One air cylinder closes four gripping plates at once in each lane of a brick gripper, and this part ties them together. The cylinder's M8 stud, 14 mm long, pulls with 530 N at -453 mm from the lane's middle. The four plates hang underneath, with their backs at -272, -12, 248 and 508 and two M8 screws each, 29 and 53 mm nearer the cylinder. Every brick pushes back with 132 N, 206 mm below. The part slides 40 mm through 22 mm square windows with plain guides at -240 and 280, which must also keep it from rolling. Twelve a gripper, 3,600 a year.

The guides have to stop it from rolling, so a round rod is out. Bright square bar needs no milling: 16 mm leaves 3 mm a side in the 22 mm windows for a plastic guide.

Bending, not the pull, loads it. A brick's 132 N acts 214 mm below the bar's middle, which is 28 N m. The plain section has 16³ / 6 = 683 mm³, but an M8 hole takes half of that, so one plate causes about 83 MPa there. If two add up between the guides it is 165 MPa, which C45 carries.

The bar is sawn to 953 mm and ends at 500, past the last plate's screws. One end has an M8 thread 18 mm deep for the cylinder's stud. Eight M8 threads go right through from below, drilled in a jig so that all twelve bars of a gripper match, and the bar is zinc plated against dust and damp.

CAD program (OpenSCAD, mm):

```openscad
// Pull bar.

$fn = 96;

eps = 0.01;

THREAD = 8;
PITCH = 1.25;
DRILL = 6.8;

JAW_Y = [for (k = [0:3]) -500 + 260 * k];  // four bricks 190 long in each lane
JAW_OPENING = 228;
JAW_STROKE = 40;
JAW_SCREWS = [29, 53];
PULL_BAR = 16;
BAR_FROM = JAW_Y[0] + 7 + JAW_STROKE;
BAR_TO = JAW_Y[3] + JAW_OPENING - 8;

// A tapped hole that goes up from the origin, with a drill point at its end.
module tapped(thread_depth) {
    r = DRILL / 2;
    depth = thread_depth + 3 * PITCH;
    rotate_extrude()
        polygon([
            [0, -eps],
            [THREAD / 2, -eps],
            [THREAD / 2, thread_depth],
            [r, thread_depth],
            [r, depth],
            [0, depth + 0.6 * r]
        ]);
}

difference() {
    translate([-PULL_BAR / 2, BAR_FROM, -PULL_BAR / 2])
        cube([PULL_BAR, BAR_TO - BAR_FROM, PULL_BAR]);

    // jaw screws, through the bar
    for (y = JAW_Y, screw = JAW_SCREWS)
        translate([0, y + JAW_OPENING - screw, -PULL_BAR / 2])
            tapped(19);

    // end of the bar
    translate([0, BAR_FROM, 0])
        rotate([-90, 0, 0])
            tapped(18);
}
```
